Where a ceiling fan's rod enters the motor there is a cluster of pins and screws that nobody should see. Design the cover for it. The fitter must be able to get it out of the way without tools, with the rod already in place.

Datum is the flat top of the motor housing, 109 mm across. The rod is 21.3 mm in diameter and rises from its middle; it is free for 250 mm above the datum. Around it are three screw heads, reaching 30.5 mm from the axis and 3.6 high; a socket 31.4 high; set screws that reach 23 mm from the axis at 25 high; and a pin with a spring clip, within 22 mm of the axis and 30 high. All of this stands still. There is no load beyond the cover's own weight. Brushed nickel to match the rod, dry rooms, 20,000 a year.

The rod itself can guide the cover, so it needs no fastener: it slides down and rests on the housing by its own weight, and the fitter lifts it to reach the pin.

It is a plain cup of 0.61 mm DC01 steel, open end down. At 74 across it clears the screw heads by 5.9 mm. At 40.9 high it leaves about 9 over the socket. The blank is about 125 across before any trimming allowance, 1.7 times the cup, which one draw can manage. The closed end has a generous 13 mm radius, which eases the draw and softens the look; the clip and set screws still fit under it.

The hole for the rod is 22, pierced after drawing so that it stays round. That leaves 0.35 all round: enough to slide, and close enough to keep the cover centred. The cup is then tumbled, brushed and nickel-plated.

The part in FreeCAD (millimetres):

```python
"""Yoke cover, drawn upside down: z = 0 is the outside of its closed end, and the open rim, which rests on the housing, is at the top."""

import FreeCAD as App
import Part
from FreeCAD import Vector

SKIN, BURR = 0.61, 0.1  # a trimmed rim that bears on something is short by its burr
YOKE_COVER_D, YOKE_COVER_H, YOKE_COVER_EDGE = 74, 41, 13

ROD_HOLE = 22

cover = Part.makeCylinder(YOKE_COVER_D / 2, YOKE_COVER_H - BURR)
bottom_edge = min(cover.Edges, key=lambda e: e.CenterOfMass.z)
cover = cover.makeFillet(YOKE_COVER_EDGE, [bottom_edge])

top_face = max(cover.Faces, key=lambda f: f.CenterOfMass.z)
cover = cover.makeThickness([top_face], -SKIN, 1e-4)

rod_hole = Part.makeCylinder(ROD_HOLE / 2, YOKE_COVER_H, Vector(0, 0, -YOKE_COVER_H / 2))
cover = cover.cut(rod_hole)

result = cover
Part.show(result)
```
